A plastic lid, 7 mm thick at the screws, is screwed to the top of a cast epoxy tube by M4 x 16 countersunk screws, and the resin itself can't hold a thread that is undone for service. Design the threaded piece that is cast in flush with the tube's rim; 12,000 are needed a year. Its axis lies 8 mm from the tube's inner face. A live copper terminal, 65 mm across, lies level below it, with its axis 53 mm under the rim and 18 mm to one side. The screw is tightened to 1 N m, and resin must not run into the thread.

An M4 screw at 1 N m pulls with about 1 / (0.2 x 0.004) = 1250 N. I turn the insert from brass C360, which cuts cleanly and doesn't rust in the resin.

It is 8 mm across, leaving 4 mm of resin toward the bore, and 16 long, leaving 7 mm to the copper. A groove 3 mm wide and 6 mm across keys it: its shoulder presses on the resin with 73 MPa. The brass left round the thread there is 1 mm thick and carries 80 MPa. Against turning, a smooth round insert has nothing: the screw's 1 N m hangs on the resin's bond alone, and a trace of oil or mould release can let it spin when the screw is undone. So a straight knurl of 0.8 mm pitch runs from 2 to 9 mm under the rim. Its 32 grooves are 0.25 mm deep and press on the resin with about 5 MPa; their ends slope out, and the crests between them are flat and stay at 8 mm across.

The screw reaches 9 mm in, so the hole is 12.5 mm deep. It is blind, which keeps resin out at the buried end; at the rim, a screw through the mould must hold the insert's face tight against it, to close the mouth. The buried end has a 0.5 mm chamfer, because a sharp edge would start cracks and concentrate the field. For the same reason the groove's two rims have a 0.2 mm radius; that leaves 17 of the shoulder's 22 mm² flat, at 73 MPa, which cast epoxy bears.

The part in CadQuery (millimetres):

```python
"""Lid insert, drawn upside down: the face flush with the rim is at z = 0, and z runs down into the resin."""

import cadquery as cq

LID_INSERT = (8, 16)
RIM_ROUND = 0.2  # on the groove's two rims, against cracks in the resin
KNURL = (32, 0.25, 2, 9)  # grooves, their depth, and where they start and end under the rim


def insert_section(d, length):
    """The groove keys an insert in the resin; its buried edge is broken."""
    r, neck, groove, edge = d / 2, round(0.8 * d) / 2, min(5, d / 2 - 1), d / 16
    return cq.Workplane("XZ").polyline([
        (0, 0),
        (r, 0),
        (r, length - 2 * groove),
        (neck, length - 2 * groove),
        (neck, length - groove),
        (r, length - groove),
        (r, length - edge),
        (r - edge, length),
        (0, length),
    ]).close()


def knurl_groove(d):
    """The cutter for one groove: a V of 90 degrees whose ends slope out."""
    r, (_, deep, start, end) = d / 2, KNURL
    vee = cq.Workplane("XY").polyline([
        (r - deep, 0),
        (r + deep, -2 * deep),
        (r + deep, 2 * deep),
    ]).close().extrude(end + 2 * deep)
    side = cq.Workplane("XZ").polyline([
        (r - 2 * deep, start + 2 * deep),
        (r + 2 * deep, start - 2 * deep),
        (r + 2 * deep, end + 2 * deep),
        (r - 2 * deep, end - 2 * deep),
    ]).close().extrude(3 * deep, both=True)
    return vee.intersect(side)


def make_insert(d, length, screw, depth):
    body = insert_section(d, length).revolve(360, (0, 0), (0, 1))
    # of the widest edges, all but the first and the last are the groove's rims
    body = body.edges(cq.selectors.RadiusNthSelector(-1)).edges("not(<Z or >Z)").fillet(RIM_ROUND)
    groove, count = knurl_groove(d), KNURL[0]
    for k in range(count):  # the knurl keeps the insert from turning
        body = body.cut(groove.rotate((0, 0, 0), (0, 0, 1), 360 * k / count))
    return body.faces("<Z").workplane(origin=(0, 0, 0)).hole(screw, depth)


result = make_insert(*LID_INSERT, 4, 12.5)
```
